- Purpose: a lifting point on top of a vacuum pump's vessel. It takes a DIN 580 M8 eye bolt, whose thread is 13 mm long.
- It stands on a stainless plate 8 mm thick, in a blind seat 12 mm across and 3 mm deep. The plate is the vacuum wall and must not be pierced.
- The seat's centre is 140.5 mm from the plate's centre. The plate's flat top ends at 152 mm.
- The pump weighs up to 50 kg and hangs from a spreader, so each eye is pulled straight up. If two diagonal points take it all, each carries 250 N.
- Clean-room surroundings, up to 70 °C. It stays on the plate for good.
- Four per pump, 1,200 a year.

An M8 eye needs 13 mm of thread, and the plate is only 8 mm thick. A threaded hole straight into it would open the vacuum, so the thread has to stand above the plate.

The boss is turned from 304 bar, which welds to the stainless plate. It is 16 mm across and 13 mm high, with a 1.5 mm bevel at the top. An 11.8 mm spigot, 2.5 mm long, centres it in the seat while it is welded.

The M8 thread is 14 mm deep, so the eye screws fully home. It is drilled and tapped before welding, as the hole runs right through the boss's 15.5 mm and only 5 mm of vacuum wall lie under the seat. Drilled afterwards to the model's depth, the 6.75 mm drill would go 1.1 mm into that wall and its point 2 mm further, which leaves under 2 mm. Once the boss is welded, no drill goes in again: a bottoming tap, turned by hand until it touches the seat's floor, clears the thread of any distortion from the heat.

The ring of metal around the thread has π/4 × (16² - 8²) = 151 mm², so 250 N gives it under 2 MPa.

The model, in FreeCAD:

```python
"""Boss."""

import FreeCAD as App
import Part
from FreeCAD import Vector

PITCH = {3: 0.5, 4: 0.7, 5: 0.8, 6: 1, 8: 1.25}
WELD = 0.2
BOSS_D = 16
BOSS_H = 13
BOSS_SPIGOT = 12
BOSS_SINK = 3
BOSS_THREAD = 14


def disc(d, z0, z1):
    return Part.makeCylinder(d / 2, z1 - z0, Vector(0, 0, z0))


def tapped(part, d, z, depth):
    """Blind threads down from z, drilled two and a half pitches deeper."""
    part = part.cut(disc(d, z - depth, z))
    return part.cut(disc(d - PITCH[d], z - depth - 2.5 * PITCH[d], z))


def bevel(part, size, *rims):
    """Chamfers the round edges given as (diameter, z)."""
    return part.makeChamfer(size, [e for e in part.Edges if isinstance(e.Curve, Part.Circle)
                                   and any(abs(e.Curve.Radius - d / 2)
                                           + (e.Curve.Center - Vector(0, 0, z)).Length < 0.001
                                           for d, z in rims)])


boss = disc(BOSS_D, 0, BOSS_H)
boss = boss.fuse(disc(BOSS_SPIGOT - WELD, 0.5 - BOSS_SINK, 0)).removeSplitter()
boss = bevel(boss, 1.5, (BOSS_D, BOSS_H))
boss = tapped(boss, 8, BOSS_H, BOSS_THREAD)

result = boss.removeSplitter()
Part.show(result)
```
